- Needed: a cover over the upper parts of an open circuit board that also ties the board to the film flag behind it. 20 a year.
- Datum: middle of the board's foot, x right, y up, heights from the board's back, in mm.
- The board's edges are at x = ±10, its front at height 0.8. Small parts stand 1.2 above that.
- GPS shield: x from -5.5 to 3.5, top at height 3.3. Controller: 7 square, centred at (3.4, 45.6), top at height 2.3.
- The flag spans y = 40 to 83.5 on the left, with its edge at x = -10.7. Its back is free to stick to.
- On the right, cover films present a face at height 0.2 from x = 10.4 outwards. Their outer edge slants from (11, 40) to (15.5, 50.5).
- Solder joints reach up to y = 39.9 and stay open.
- Air down to -50 °C.

One strip of 0.06 mm adhesive PET does both jobs. It is laser-cut 43.5 mm wide to match the flag's left edge, from y = 40 to 83.5, and so just clears the solder joints.

It begins behind the board at x = -5, turns round the flag's left edge, and rises to the GPS shield, the highest point. From there it slopes down over the small parts to the covers on the right. Over the controller's outer edge it still clears the chip by about 0.27 mm.

The left end has 5.7 mm of adhesive on the flag's back, and a pull there loads it in shear. The right end lands from x = 10.6 to 13, only about 2 mm after the bend, so it is the weaker side.

The covers slant inwards at the foot. A corner 2 mm wide and 5 mm high is therefore cut off the strip's lower right end, or sticky film would overhang.

CAD program (build123d, mm):

```python
"""Board tape. Here y starts at the strip's lower edge, 40 above the board's foot; x and z are as on the board."""

from build123d import *

BOARD_T = 0.8
GPS_AT = (-1, 69.8)
GPS_H = 2.5
SHIELD_W = 9
DIPOLE_D = 0.14  # 36 AWG, 0.127 of copper under its enamel
TAPE_T, FOLD_R = 0.06, 0.5
FLAG_FOOT = 40
FLAG_STEP = 83.5
BOARD_TAPE_EDGE, BOARD_TAPE_CORNER = 13, (2, 5)
TUCK_X = 5  # the tape's left end is behind the board, this far from its middle
LOW_PARTS_H = 1.2
SECOND_LAYER = DIPOLE_D + TAPE_T


def over(y, z):
    """A point in the middle of a film that lies on a face at height z."""
    return (y, z + TAPE_T / 2)


EAVE_X, TURN_X, LAND_X = 9.3, -11.3, 10.6
BOARD_DRAPE = [
    over(-TUCK_X, -2 * TAPE_T), over(TURN_X, -2 * TAPE_T), over(-EAVE_X, BOARD_T + LOW_PARTS_H),
    over(GPS_AT[0] - SHIELD_W / 2, BOARD_T + GPS_H), over(GPS_AT[0] + SHIELD_W / 2, BOARD_T + GPS_H),
    over(EAVE_X, BOARD_T + LOW_PARTS_H), over(LAND_X, SECOND_LAYER), over(BOARD_TAPE_EDGE, SECOND_LAYER),
]
BOARD_RADII = [FOLD_R / 2, *[FOLD_R] * 5]


def film_section(drape, radii):
    """A film seen on edge: its middle line, rounded at each fold, with half the thickness to each side."""
    with BuildSketch() as section:
        with BuildLine(mode=Mode.PRIVATE) as middle:
            FilletPolyline(*drape, radius=radii)
        trace(middle.edges(), line_width=TAPE_T)
    return section.sketch


drape = BOARD_DRAPE
radii = BOARD_RADII
width = FLAG_STEP - FLAG_FOOT
corner = BOARD_TAPE_CORNER

with BuildPart() as strip:
    extrude(Plane.XZ * film_section(drape, radii), amount=width, dir=(0, 1, 0))
    if corner:
        end = drape[-1][0]
        with BuildSketch():
            Polygon((end - corner[0], 0), (end, 0), (end, corner[1]), align=None)
        extrude(amount=BOARD_T, mode=Mode.SUBTRACT)

result = strip.part
```
